- Lower wing and backbone of a 59 g biplane-shaped quadcopter; 100,000 a year.
- Datum: craft's centre, x left, y aft, z up from the hull seam.
- Four motors, 7 x 20 mm, at x ±42.5: y −9 shaft up, front face z 20.4; y 9 shaft down, face z −7.8. Thrust up to 0.3 N each; two 0.6 mm leads each run to the fuselage.
- Motor caps seat at z 1.3 (front) and 11.3 (rear); ears 9.5 apart along x, latch windows 2 wide, edge 4.05 from the seat.
- Upper wing, 135 x 37, tips rising 4.5°: posts at (±42.5, −16.7) and (±43.5, 16.7), seats z 4.6 and 4.7, spigots 2.7; 1.4 x 6 screws from below.
- Hull, 27 wide, has notches z −1.5 to 1.7: 3.8 wide at y ±16.7, 5 at y 0.
- Board underside z 3; screws at (8, −16.7), (−8, 16.7). Six sockets, 4.25 wide, hang under it to z −0.5; with their plugs they take up y ±4.5 to ±11.5 at x ±7, and y −33.5 to −26.5 at x ±3. The cell's pigtail, with a socket 5.9 x 4.5, drops from the board at y 6.
- Cell top z −3.2, y −34 to −2; no edge above may dent it. A foam pad, 9 wide, 19 long and 1 thick, is glued to the frame over it.

Everything that must stay in line is one ABS injection moulding: the motor sleeves, the arms, the wing and the board's seat.

The wing is an open rail, 3.6 wide and 3.2 deep, that fits the hull's notches and follows the upper wing's plan. Each sleeve is 9.4 mm across and 20 long. Its shaft end is slit into four fingers with lips of 5.2 mm bore that stop the can. Four crush ribs narrow to 6.9 mm on the 7 mm can, and each ends at the root of a slit, so it is not undercut. Barbs 0.35 high take the cap.

The arm is a channel 4.8 wide, open below, with 1 mm walls, so the leads lie inside it. Two motors lift 0.54 N. At the arm's inner window, 24 mm from them, only two walls of 1 x 3.2 mm are left: 13 N mm on 3.4 mm³ is 4 MPa. A flat roof 9 mm wide, on a middle stringer, gives the cell's pad its seat. Its top, at z −0.5, leaves the two sockets at x ±3 no play, and one a little tall would hold the board off its bosses: from y −31 to −26 the roof must be thinned from above, from 1 to 0.8 mm, beside the stringer.

The part in build123d (millimetres):

```python
"""Frame. Lower wing, motor pods, arms and the seat of the flight board, in one moulding."""

import math
from functools import cache
from build123d import *

WALL = 1.0
DRAFT = 1.0
PLAY = 0.1
SIDES = (1, -1)  # left, right
PILOT_D = 1.1
CLEAR_D = 1.7
BOSS_D = 3.2
SPIGOT = 0.8
SPAN, CHORD, TIP_RAKE, TIP_R, RAIL, EDGE_R = 135, 37, 1.8, 6.5, 3.6, 0.7
DIHEDRAL, WING_FLAT = 4.5, 16
LOWER_TOP = 1.7
LOWER_DEPTH = 3.2
RAIL_Y = (CHORD - RAIL) / 2
RIB_X = 14
POSTS = [(42.5, -RAIL_Y), (43.5, RAIL_Y)]
ALL_POSTS = [(side * x, y) for side in SIDES for x, y in POSTS]
POST_D = 4.4
POST_STUB_H = 0.8
POST_SPIGOT_D = 2.7
SPOT_D = 3.1
SPOT_H = 0.6
TIP_HOLES, TIP_HOLE_D = [(62.4, -15.2), (65, 1), (63.6, 15.3)], 1.2
EJECTOR_MARKS, MARK_D, MARK_DEPTH = [(x, y) for x in (27, 49) for y in (-RAIL_Y, RAIL_Y)], 2, 0.08
DOT_D = 0.9
DOT_H = 0.3
DOT_PITCH = 1.6
RAIL_DOT_X = 46.5
MOTOR_X, MOTOR_Y, POD_Z, POD_H, POD_DRAFT = 42.5, 9, 6.3, 10, 0.9
SLEEVE_D, SLEEVE_L, SLEEVE_MOUTH_D, SEAT_L, LIP_T, LIP_D = 9.4, 20, 7.4, 1.6, 0.9, 5.2
SLIT_W, SLIT_L = 1.3, 7.5
SEAT_D, CRUSH_RIBS, CRUSH_RIB_D, CRUSH_GRIP, CRUSH_FROM, CRUSH_DRAFT = 6.96, 4, 1, 6.9, 1.3, 0.6
BARB_AT, BARB_H, BARB_W, BARB_L = 3.8, 0.35, 1.8, 2.2
WEB_W, STAY_W, TIE_H, LEAD_HOLE_Y, LEAD_HOLE_L = 4.5, 4, 3.1, 3, 2.4
LEAD_SLIT_Y, LEAD_SLIT_W = 3.5, 1.2  # the hanging motor's leads are laid in sideways, with their plug on
ARM_W, ARM_STEP_X = 4.8, 35.3
WINDOWS, WINDOW_L = (20.7, 38), 4.2
TAB_L, TAB_T, TAB_GAP = 2.6, 0.9, 1  # keeps the leads in the arm
STRINGER_X, STRINGER_W, ROOF_W, ROOF_FRONT, ROOF_END = 11.3, 1.4, 9, -31, -5  # the frame's middle
ROTORS = {"front left": (1, False, -1, 30), "front right": (-1, False, 1, -52), "rear left": (1, True, 1, 60), "rear right": (-1, True, -1, -53)}
BOARD_Z = 3
BOARD_SCREWS = [(8, -RAIL_Y), (-8, RAIL_Y)]
BOARD_RESTS = [(-x, y) for x, y in BOARD_SCREWS]


def slope(degrees):
    return math.tan(math.radians(degrees))


def block(x, y, z, width, length, height, draft=0.0, radius=0.0):
    """A block on the level z that narrows by the draft as it rises, or as it hangs if the height is negative."""
    with BuildPart(mode=Mode.PRIVATE) as made:
        with BuildSketch(Plane((x, y, z), x_dir=(1, 0, 0), z_dir=(0, 0, math.copysign(1, height)))):
            RectangleRounded(width, length, radius) if radius else Rectangle(width, length)
        extrude(amount=abs(height), taper=draft)
    return made.part


def peg(x, y, z, diameter, height, draft=0.0):
    """The same, round."""
    plane = Plane((x, y, z), z_dir=(0, 0, math.copysign(1, height)))
    if draft:
        return Solid.make_cone(diameter / 2, diameter / 2 - abs(height) * slope(draft), abs(height), plane)
    return Solid.make_cylinder(diameter / 2, abs(height), plane)


def turned(*profile):
    """A solid of revolution about z, from its (radius, z) corners."""
    with BuildPart(mode=Mode.PRIVATE) as made:
        with BuildSketch(Plane.XZ):
            with BuildLine():
                Polyline(*profile, close=True)
            make_face()
        revolve(axis=Axis.Z)
    return made.part


def both_sides(left):
    return [left, left.mirror(Plane.YZ)]


def rounded_outline(corners, radii):
    with BuildSketch(mode=Mode.PRIVATE) as outline:
        with BuildLine():
            Polyline(*corners, close=True)
        make_face()
        for corner, radius in zip(corners, radii):
            if radius:
                fillet(outline.vertices().sort_by_distance((*corner, 0))[0], radius)
    face = outline.sketch.face()
    return face if face.normal_at().Z > 0 else -face


def rise(x):
    return max(abs(x) - WING_FLAT, 0) * slope(DIHEDRAL)


def vee(top, depth, flat=WING_FLAT, angle=DIHEDRAL, reach=100):
    """A slab that is level in the middle and rises toward both tips."""
    lift = (reach - flat) * slope(angle)
    line = [(-reach, lift), (-flat, 0), (flat, 0), (reach, lift)]
    corners = [(x, top - depth + z) for x, z in line] + [(x, top + z) for x, z in reversed(line)]
    with BuildPart(mode=Mode.PRIVATE) as slab:
        extrude(Plane.XZ * rounded_outline(corners, [0, 40, 40, 0] * 2), amount=2 * reach, both=True)
    return slab.part


def rim(faces):
    """The edges at which these faces end."""
    edges = [e for f in faces for e in f.edges()]
    return [e for e in edges if edges.count(e) == 1]


def wing_outline():
    aft, fore = SPAN / 2 + 0.3, SPAN / 2 + 0.3 - TIP_RAKE
    return rounded_outline([(-fore, -CHORD / 2), (fore, -CHORD / 2), (aft, CHORD / 2), (-aft, CHORD / 2)], [TIP_R] * 4)


def wing_rails(top, depth, ribs=()):
    """An open wing: one rail all round. Only if ribs are given does it swell at the four posts; this part gives none."""
    outline = wing_outline()
    with BuildPart(mode=Mode.PRIVATE) as wing:
        with BuildSketch(Plane.XY.offset(top - depth)) as plan:
            add(outline)
            offset(outline, -RAIL, mode=Mode.SUBTRACT)
            if ribs:
                with Locations(*[(x, 0) for x in ribs]):
                    Rectangle(RAIL, 2 * RAIL_Y)
                fillet([v for v in plan.vertices() if abs(v.X) < RIB_X + RAIL], 0.5)
                with Locations(*ALL_POSTS):
                    Circle(POST_D / 2 + 0.1)
                fillet([v for v in plan.vertices() if abs(abs(v.X) - MOTOR_X) < POST_D and abs(abs(abs(v.Y) - RAIL_Y) - RAIL / 2) < 0.01], 2)
        extrude(amount=depth + rise(SPAN))
        add(vee(top, depth), mode=Mode.INTERSECT)
        fillet(rim([f for f in wing.faces() if abs(f.normal_at().Z) > 0.9]), EDGE_R)
    return wing.part


def post_seat(x):
    """The level face on the lower wing on which a post stands."""
    return LOWER_TOP + rise(x) + POST_STUB_H


def wing_screw_seat(x):
    return LOWER_TOP - LOWER_DEPTH + rise(x) + SPOT_H


def sleeve_place(side, rear):
    """The middle of a sleeve's mouth, with z toward the propeller and y toward the other sleeve."""
    return Pos(side * MOTOR_X, 0, POD_Z) * Rot(180 * rear, 0, 0) * Pos(0, -MOTOR_Y, -POD_H / 2)


def sleeve_bore():
    """Drafted up to a plain seat under the four fingers. Drafted crush ribs grip the can's middle; each ends at the root of a slit, so that none is undercut."""
    end, seat, mouth, rib = SLEEVE_L - LIP_T, SEAT_D / 2, SLEEVE_MOUTH_D / 2, CRUSH_RIB_D / 2
    bore = turned((0, 0), (mouth + 0.25, 0), (mouth, 0.4), (seat, end - SEAT_L), (seat, end), (0, end))
    foot, tip = rib - (SLEEVE_L - SLIT_L - CRUSH_FROM) * slope(CRUSH_DRAFT), rib + SLIT_L * slope(CRUSH_DRAFT)
    crush_rib = Pos(CRUSH_GRIP / 2 + rib, 0, 0) * turned((0, 0.5), (foot, CRUSH_FROM), (tip, SLEEVE_L), (0, SLEEVE_L))
    return bore - [Rot(0, 0, k * 360 / CRUSH_RIBS) * crush_rib for k in range(CRUSH_RIBS)]


def pod_wall(width, y0, y1):
    """A drafted wall of the left pod."""
    return block(MOTOR_X, (y0 + y1) / 2, POD_Z - POD_H / 2, width, y1 - y0, POD_H, POD_DRAFT)


@cache
def sleeve():
    r = SLEEVE_D / 2
    with BuildPart(mode=Mode.PRIVATE) as made:
        add(turned((0, 0), (r - BARB_AT * slope(2 * POD_DRAFT), 0), (r, BARB_AT), (r - (SLEEVE_L - BARB_AT) * slope(POD_DRAFT), SLEEVE_L), (0, SLEEVE_L)))
        fillet(made.edges().filter_by(GeomType.CIRCLE).sort_by(Axis.Z)[-1], 0.8)
        # Barbs for the cap's ears
        with BuildSketch(Plane.XZ):
            foot = BARB_AT - BARB_L
            Polygon((r - 0.2, foot), (r + BARB_H, BARB_AT - 0.5), (r + BARB_H, BARB_AT), (-r - BARB_H, BARB_AT), (-r - BARB_H, BARB_AT - 0.5), (0.2 - r, foot), align=None)
        extrude(amount=BARB_W / 2, both=True)
        add(peg(0, 0, SLEEVE_L, LIP_D, -2 * LIP_T), mode=Mode.SUBTRACT)
        for turn in (0, 90):
            add(Rot(0, 0, turn) * block(0, 0, SLEEVE_L - SLIT_L, SLIT_W, 2 * SLEEVE_D, SLIT_L + 1, -POD_DRAFT), mode=Mode.SUBTRACT)
    return made.part


def along_arm(width, top, bottom, x0, x1, draft=DRAFT):
    """A drafted bar that follows the left lower wing; top and bottom are measured down from the wing's top."""
    less = (bottom - top) * slope(draft)
    with BuildPart(mode=Mode.PRIVATE) as bar:
        for a, b in ((x0, min(x1, WING_FLAT)), (max(x0, WING_FLAT), x1)):
            if b > a:
                with BuildSketch(Plane.YZ.offset(a)):
                    z = LOWER_TOP + rise(a)
                    Polygon((-width / 2, z - bottom), (width / 2, z - bottom), (width / 2 - less, z - top), (less - width / 2, z - top), align=None)
                way = Vector(b - a, 0, rise(b) - rise(a))
                extrude(amount=way.length, dir=way.normalized())
    return bar.part


def arm_channel():
    return along_arm(ARM_W - 2 * WALL, WALL, LOWER_DEPTH + 1, STRINGER_X - STRINGER_W, MOTOR_X)


def arm_window(x):
    return along_arm(ARM_W - 2 * WALL, -1, LOWER_DEPTH - TAB_T, x - WINDOW_L / 2, x + WINDOW_L / 2, 0)


def web_room():
    return block(MOTOR_X, 0, POD_Z - POD_H / 2 - 1, WEB_W - 2 * WALL, 2 * MOTOR_Y - SLEEVE_D + 0.1, POD_H + 1 - WALL, POD_DRAFT)


def left_pod():
    """Twin motor holder and its arm."""
    pod_foot, inner = POD_Z - POD_H / 2, MOTOR_X - WEB_W / 2
    with BuildPart(mode=Mode.PRIVATE) as pod:
        add(along_arm(ARM_W, 0, LOWER_DEPTH, STRINGER_X - STRINGER_W / 2 + 0.2, inner + 0.5))
        # The arm grows shallower toward the pod
        with BuildSketch(Plane.XZ):
            under = LOWER_TOP - LOWER_DEPTH + rise(ARM_STEP_X)
            Polygon((ARM_STEP_X - 1.5, under - 1), (MOTOR_X, under - 1), (MOTOR_X, pod_foot), (ARM_STEP_X + 1.8, pod_foot), align=None)
        extrude(amount=ARM_W, both=True, mode=Mode.SUBTRACT)
        add([sleeve_place(1, rear) * sleeve() for rear in (False, True)])
        # The web between the sleeves, and a stay on each that stands behind the post and is tied to the rail
        stay_end = RAIL_Y - POST_D / 2 - 2 * PLAY
        add([pod_wall(WEB_W, -MOTOR_Y, MOTOR_Y), pod_wall(STAY_W, -stay_end, stay_end)])
        add(block(MOTOR_X, 0, pod_foot, STAY_W - 0.2, 2 * RAIL_Y - 2, TIE_H, DRAFT))
        add([sleeve_place(1, rear) * sleeve_bore() for rear in (False, True)], mode=Mode.SUBTRACT)
        # The leads' way: down through the web and along the arm, over a tab under the inner window
        lead_hole = block(MOTOR_X, LEAD_HOLE_Y, pod_foot + POD_H, WEB_W - 2 * WALL - 0.4, LEAD_HOLE_L - 0.1, -2 * WALL)
        mark = peg(MOTOR_X, -0.5, pod_foot + POD_H, MARK_D, -MARK_DEPTH)
        lead_slit = block(inner + WALL / 2, LEAD_SLIT_Y, pod_foot + POD_H, 2 * WALL + 0.4, LEAD_SLIT_W, -POD_H - 1, 0.5)
        add([web_room(), lead_hole, lead_slit, mark, arm_channel(), *map(arm_window, WINDOWS)], mode=Mode.SUBTRACT)
        tab = along_arm(ARM_W - 2 * WALL - 0.2, LOWER_DEPTH - TAB_T, LOWER_DEPTH, WINDOWS[0] - TAB_L / 2, WINDOWS[0] + TAB_L / 2, 0)
        add(Pos(0, TAB_GAP - 0.1, 0) * tab)
    return pod.part


def dots(name, first):
    """The places of the dots that this rotor's propeller and motor share."""
    return [first + k * DOT_PITCH for k in range(list(ROTORS).index(name) + 1)]


under = LOWER_TOP - LOWER_DEPTH
with BuildPart() as frame:
    add(wing_rails(LOWER_TOP, LOWER_DEPTH))
    add([peg(side * x, y, LOWER_TOP + rise(x) - 1.5, TIP_HOLE_D, 2) for side in SIDES for x, y in TIP_HOLES], mode=Mode.SUBTRACT)
    add([Pos(side * x, y, LOWER_TOP + rise(x)) * Rot(0, -side * DIHEDRAL, 0) * peg(0, 0, -MARK_DEPTH, MARK_D, 1) for side in SIDES for x, y in EJECTOR_MARKS], mode=Mode.SUBTRACT)
    # Stringers centre it between the fuselage's walls, and the middle one carries a flat roof over the cell
    add([block(side * STRINGER_X, 0, under + 0.3, STRINGER_W, 2 * RAIL_Y, LOWER_DEPTH - 0.6) for side in SIDES])
    # The middle one ends with the roof, so that the board's pigtail and its socket drop through one opening
    add(block(0, (ROOF_FRONT + ROOF_END) / 2, under + 0.3, STRINGER_W, ROOF_END - ROOF_FRONT, LOWER_DEPTH - 0.6))
    add(block(0, (ROOF_FRONT + ROOF_END) / 2, under, ROOF_W, ROOF_END - ROOF_FRONT, WALL, radius=1))
    add(both_sides(arm_channel()), mode=Mode.SUBTRACT)
    # Two screw bosses and two rests under the board
    add([peg(x, y, under + 1, BOSS_D, BOARD_Z - under - 1, DRAFT) for x, y in BOARD_SCREWS + BOARD_RESTS])
    add([peg(x, y, BOARD_Z, PILOT_D + 0.05, under - BOARD_Z, 0.7) for x, y in BOARD_SCREWS], mode=Mode.SUBTRACT)
    add(both_sides(left_pod()))
    # A socket for each post of the upper wing, and a seat for its screw
    for x, y in ALL_POSTS:
        add(peg(x, y, post_seat(x) - POST_STUB_H - LOWER_DEPTH + 0.25, POST_D + 0.1, POST_STUB_H + LOWER_DEPTH - 0.25, DRAFT))
        add([peg(x, y, post_seat(x), POST_SPIGOT_D + 2 * PLAY, -SPIGOT, 5), peg(x, y, wing_screw_seat(x), CLEAR_D, 2 * LOWER_DEPTH),
             peg(x, y, wing_screw_seat(x), SPOT_D, -2 * SPOT_H)], mode=Mode.SUBTRACT)
    # Dots under the rail beside each motor
    for name, (side, rear, _, _) in ROTORS.items():
        add([peg(side * x, RAIL_Y if rear else -RAIL_Y, under + rise(x) + WALL, DOT_D, -WALL - DOT_H) for x in dots(name, RAIL_DOT_X)])

result = frame.part
```
